An exoskeleton's shank is a carbon tube, 40 × 20 mm with 1 mm walls and 2 mm outer corners, and its foot end is open. We need a piece to close it, ten a year, that won't catch on clothes or scratch the leg beside it. The wearer's boot begins 50 mm beyond the tube's end.

A leg cuff is bonded round three sides of the tube. Its middle is 20 mm from that end, and it runs up to 7 mm past it, so the new piece must stay within the tube's outline there. At each full assist the cuff pushes with up to 290 N, 92 mm to the side of the tube's middle, and this twist tries to push the thin section out of square.

The cuff's twist is up to 290 × 0.092 = 26.7 N·m, close to an open end, so this plug has to work as a diaphragm as well as a lid.

Its spigot, 37.6 × 17.6 mm, enters the tube by 5 mm with 0.2 mm of glue all round. A 1.2 mm bulkhead across the spigot's inner end holds the four walls square.

Outside, the nose stays within the tube's outline for the cuff, and ends 12 mm further on with 12 mm corners and 2 mm edge radii. That stays well clear of the boot.

At ten a year I print it in PA12, hollow with 0.8 mm walls. It stands on its spigot, and a 5 mm hole in the bulkhead lets the powder run out.

The model, in FreeCAD:

```python
"""Link end. Closes the carbon tube. A bulkhead across its spigot keeps the tube square under the cuff's twist.

X runs from the knee axis toward the foot. The tube ends at X = 270, and its middle lies at Y = 0, Z = -14."""

import FreeCAD as App
import Part
from FreeCAD import Vector

BOND = 0.2
LINK_W, LINK_L, LINK_END_R, LINK_EDGE_R = 40, 282, 12, 2
LINK_Z, LINK_BACK_Z = -4, -24
LINK_WALL = 1
END_SPIGOT_L = 5
END_WALL, END_BULKHEAD_T, POWDER_HOLE_D = 0.8, 1.2, 5
SHELL_T = 1
LINK_END_X = LINK_L - LINK_END_R


def link_section(x0, x1, inset=0):
    """A bar from x0 to x1 with the carbon tube's outline, or one so far inside it."""
    bar = Part.makeBox(x1 - x0, LINK_W - 2 * inset, LINK_Z - LINK_BACK_Z - 2 * inset,
                       Vector(x0, -LINK_W / 2 + inset, LINK_BACK_Z + inset))
    corners = [e for e in bar.Edges if abs(e.CenterOfMass.x - (x0 + x1) / 2) < 0.01]
    return bar.makeFillet(max(LINK_EDGE_R - inset, 0.5), corners)


def link_nose(x, inset=0):
    """The link's rounded end beyond x, or a body so far inside it."""
    height = LINK_Z - LINK_BACK_Z - 2 * inset
    front = LINK_L - inset
    nose = Part.makeBox(2 * LINK_END_R, LINK_W - 2 * inset, height,
                        Vector(front - 2 * LINK_END_R, -LINK_W / 2 + inset, LINK_BACK_Z + inset))
    corners = [e for e in nose.Edges if e.BoundBox.ZLength > height / 2 and e.CenterOfMass.x > front - 0.01]
    nose = nose.makeFillet(LINK_END_R - inset, corners)
    rims = [e for e in nose.Edges
            if e.CenterOfMass.x > LINK_END_X - LINK_END_R + 1 and e.BoundBox.ZLength < height / 2]
    nose = nose.makeFillet(LINK_EDGE_R - inset, rims)
    beyond = Part.makeBox(2 * LINK_END_R, 2 * LINK_W, 2 * LINK_W,
                          Vector(x, -LINK_W, (LINK_Z + LINK_BACK_Z) / 2 - LINK_W))
    return nose.common(beyond)


spigot = LINK_WALL + BOND
end = link_nose(LINK_END_X)
end = end.fuse(link_section(LINK_END_X - END_SPIGOT_L, LINK_END_X, spigot)).removeSplitter()
end = end.cut(link_section(LINK_END_X - END_SPIGOT_L + END_BULKHEAD_T, LINK_END_X + SHELL_T, spigot + END_WALL))
end = end.cut(link_nose(LINK_END_X + SHELL_T, END_WALL))
end = end.cut(Part.makeCylinder(POWDER_HOLE_D / 2, END_SPIGOT_L,
                                Vector(LINK_END_X - END_SPIGOT_L, 0, (LINK_Z + LINK_BACK_Z) / 2),
                                Vector(1, 0, 0)))

result = end.removeSplitter()
Part.show(result)
```
